- The turning piece of a latch let into a case wall. A folding wing turns it by hand through 192 degrees, and an off-centre pin in it drives a hook plate.
- Datum: the turning axis and the inner face of a 2 mm guide plate, z outward. The plate has a 17.3 mm hole for this piece.
- The wing has a flat bar, 3.4 x 1.5 mm, that crosses the axis at z = 4.55 mm. The wing folds 180 degrees about this bar and leaves a radius of 12.4 mm free. A spring washer presses the bar outward with 25 N.
- The pin's shank is 3.5 mm thick. It stands 5.5 mm off the axis, 6 degrees from square to the bar, and must end flush outside.
- Load: 240 N on the pin.
- Room: up to z = 10.3 mm, where the case's overall width ends.
- 2,000 a year.

Three things meet in one small piece: a bearing, a seat for the wing and a crank. It is turned from free-cutting steel 11SMnPb30, since most of it is round, then milled, drilled and zinc plated.

- The journal is 17 mm, with 0.3 mm of play in the guide. It is wide enough to hold the pin's 3.6 mm hole 5.5 mm off centre with 1.2 mm of metal outside it.
- The head is 22 mm across and 6 mm high, so it passes inside the wing.
- A groove 4 mm wide runs across, open at the inner end, so the stud drops over the wing's bar. Its end is round. The bar's diagonal is √(3.4² + 1.5²) = 3.7 mm, so the wing can fold in it, yet the bar still turns the stud.
- Friction aside, the hand's torque is at most 240 N x 5.5 mm = 1.3 N m.
- A 5.6 mm countersink takes the pin's end flush. The head's rim is rounded to 2.5 mm.

CAD program (CadQuery, mm):

```python
"""Stud. The groove takes the wing's bar, the eccentric hole the cam pin.

The solid's z = 0 is the journal's inner end, 0.05 mm inside the guide's inner face.
GUIDE_Z, WING_Z and the like count from the case wall's outer face.
"""

from math import cos, radians, sin
import cadquery as cq

T = 1.2
LATCH_T = 1.5
HINGE_T = 2
LATCH_RECESS = (88, 111, -28.5, 15.4, T)
KNUCKLE_R = 2.2
EYE_R = 2.7
STUD_Y, STUD_D, STUD_H, STUD_EDGE = -22, 22, 6, 2.5
JOURNAL = 17
STUD_LIFT = 2
GROOVE_D = 4
THROW = 5.5
PAST_CENTRE = 6
CAM_HOLE = 3.6
CAM_SINK = 5.6
BOW_H = 1.8
LATCH_FLOOR = T - LATCH_RECESS[3]
HINGE_Z = LATCH_FLOOR + HINGE_T + EYE_R
GUIDE_Z = HINGE_Z + KNUCKLE_R + HINGE_T  # the guide's outer face
WING_Z, JOURNAL_END = GUIDE_Z + BOW_H + LATCH_T / 2, GUIDE_Z - HINGE_T - 0.05
CAM_X, CAM_Y = -THROW * sin(radians(PAST_CENTRE)), STUD_Y - THROW * cos(radians(PAST_CENTRE))

STUD_NECK = GUIDE_Z + STUD_LIFT - JOURNAL_END

groove = (
    cq.Workplane("YZ")
    .slot2D(2 * (WING_Z - JOURNAL_END) + GROOVE_D, GROOVE_D, 90)
    .extrude(STUD_D, both=True)
)

result = (
    cq.Workplane("XY")
    .circle(JOURNAL / 2)
    .extrude(STUD_NECK)
    .faces(">Z")
    .workplane()
    .circle(STUD_D / 2)
    .extrude(STUD_H)
    .faces(">Z")
    .edges()
    .fillet(STUD_EDGE)
    .cut(groove)
    .faces(">Z")
    .workplane(origin=(CAM_X, CAM_Y - STUD_Y, 0))
    .cskHole(CAM_HOLE, CAM_SINK, 90)
)
```
